- First gear of a pipette's piston drive, on the shaft of a small gear motor.
- Datum: the motor's front face, on the shaft's axis.
- Shaft: 3 mm across, with a flat 1.0 mm from the axis that starts at 2 mm. It ends at 10 mm.
- Mating gear: acetal, 23 teeth, module 0.5, 20° pressure angle, 3 mm wide from 4 to 7 mm, on an axis 10 mm away.
- Screw heads on the motor's plate reach up to 3.3 mm. A fixed rib of the handle stands at 11.6 mm.
- Rated torque 24 N mm in both directions, at most 600 rpm.
- It must stay on the shaft without a screw, and its teeth must line up with the gear by themselves at assembly.
- Indoors at 15 to 40 °C, closed in.
- Quantity: 5,000 a year.

At 10 mm centres and module 0.5 the pair has 40 teeth, which leaves 17 for this gear. Each tooth is thinned by 0.06 mm for backlash.

The tooth force is 24 / 4.25 = 5.6 N. Even with all of it on one tooth's tip, the root sees 5.6 x 1.125 / (3 x 0.73² / 6) = 24 MPa, which PA6 carries. PA6 also wears less against an acetal gear than acetal would.

The bore is 2.9 mm for a 3 mm shaft, with a matching flat. The press holds the pinion and the flat carries the torque. A cone at the mouth starts it on the shaft.

The bore is blind and 6 mm deep. Pushed on until the shaft's end touches, the pinion has its teeth at 4 to 7 mm, level with the gear. A hub behind the teeth makes room for that depth and a 1 mm closed end. It ends 0.6 mm before the handle's rib, so it cannot creep off.

CAD program (build123d, mm):

```python
"""Pinion. x runs along the shaft, away from the motor; x = 0 is the teeth's near face, 4 mm from the motor's front face."""

from math import acos, cos, pi, radians, sin, tan
from build123d import *

CUT = Mode.SUBTRACT
MODULE = 0.5
PINION_TEETH = 17
GEAR_X = 161
GEAR_W = 3
PINION_L = 7
SHAFT_L = 10
MOUNT_X = 157
JOURNAL_D = 3


def turned(profile, axis=Axis.X):
    """A round body from (place along the axis, radius) points."""
    with BuildPart() as p:
        with BuildSketch(Plane.XY if axis == Axis.X else Plane.ZX):
            Polygon(*profile, align=None)
        revolve(axis=axis)
    return p.part


def ring(start, end, d, bore=0, axis=Axis.X):
    return turned([(start, bore / 2), (end, bore / 2), (end, d / 2), (start, d / 2)], axis)


def block(x0, x1, y0, y1, z0, z1):
    return Solid.make_box(x1 - x0, y1 - y0, z1 - z0, Plane((x0, y0, z0)))


def flatted(start, end, d, flat):
    with BuildPart() as p:
        add(ring(start, end, d))
        add(block(start, end, flat, d, -d, d), mode=CUT)
    return p.part


def spur(teeth):
    """Involute teeth of 20 degrees, each thinned 0.06 for backlash."""
    r = MODULE * teeth / 2
    base, root, tip = r * cos(radians(20)), r - 1.25 * MODULE, r + MODULE

    def flank(radius, tooth, side):
        roll = acos(min(base / radius, 1))
        half = (pi * MODULE / 2 - 0.06) / (2 * r) + tan(radians(20)) - radians(20) - tan(roll) + roll
        angle = 2 * pi * tooth / teeth + side * half
        return radius * cos(angle), radius * sin(angle)

    with BuildPart() as p:
        with BuildSketch(Plane.YZ):
            with BuildLine():
                for k in range(teeth):
                    for side in (-1, 1):
                        ThreePointArc(*[flank(radius, k, side) for radius in (base, r + 0.1, tip)])
                    Line(flank(tip, k, -1), flank(tip, k, 1))
                    Polyline(flank(base, k, 1), flank(root, k, 1), flank(root, k + 1, -1), flank(base, k + 1, -1))
            make_face()
        extrude(amount=GEAR_W, dir=(1, 0, 0))
    return p.part


def pinion_bore():
    """It has a lead-in, and ends where the motor's shaft does."""
    return flatted(0, MOUNT_X + SHAFT_L - GEAR_X, JOURNAL_D - 0.1, 0.96) + turned([(0, 0), (0, JOURNAL_D / 2 + 0.25), (1, 0.9), (1, 0)])


with BuildPart() as p:
    add(spur(PINION_TEETH))
    add(turned([(0, 0), (0, 3.05), (PINION_L, 2.9), (PINION_L, 0)]))
    add(pinion_bore(), mode=CUT)

result = p.part
```
